Background: steel ties pull the two ends of a transformer core together through angle-section posts. Something has to pass each tie's pull from a post to the back of the laminated yoke.

Measured from the corner where the post's two inner faces would meet:
- the post's side leg offers a face 92 wide, of which the first 13 are a root fillet;
- the yoke's back, covered by a thin insulating sheet, is parallel to that leg and 26 from it. It begins 8 from the corner;
- the tie's centre line runs 3.5 from the corner, square to the yoke's back;
- the pull is up to 7.5 kN.

The core may be earthed at one point only, so this path must insulate. It is varnished and baked with the core. The gap varies a little between cores. 1,800 a year.

The block works in plain compression, has to insulate and must survive the varnish oven. GPO-3 glass-polyester laminate does all three and can be sawn.

It fills the 26 mm gap and is sanded or shimmed to drive in tight, since no two cores leave quite the same space.

The push should act as near the tie as possible, because any offset twists the post. The root fillet ends 13 mm from the corner, so the block starts there. I make it only 20 wide, which puts its middle at 23 and the lever at 23 - 3.5 = 19.5 mm. A wider block would move the middle outward.

Height makes up the area: 100 mm gives 7,500 / (20 × 100) = 3.8 MPa, a light load for the laminate and for the edges of the core sheets behind it.

The model, in build123d:

```python
"""Thrust block. Passes a tie plate's pull from the upright's short leg to the yoke's back.

The origin is the block's middle, 23 from the inner corner along that leg; x spans the gap and z runs up the upright.
"""

from build123d import *

FRAME_X = 524
ANGLE_T = 9.5
FLANGE_X = FRAME_X - ANGLE_T
LIMB_W = 138
YOKE_X = 418
BACK_X = YOKE_X + LIMB_W / 2
EDGE_T = 1.5
THRUST_T = FLANGE_X - BACK_X - EDGE_T
THRUST_W = 20
THRUST_H = 100
x = THRUST_T
y = THRUST_W
z = THRUST_H

with BuildPart() as p:
    Box(x, y, z)

result = p.part
```
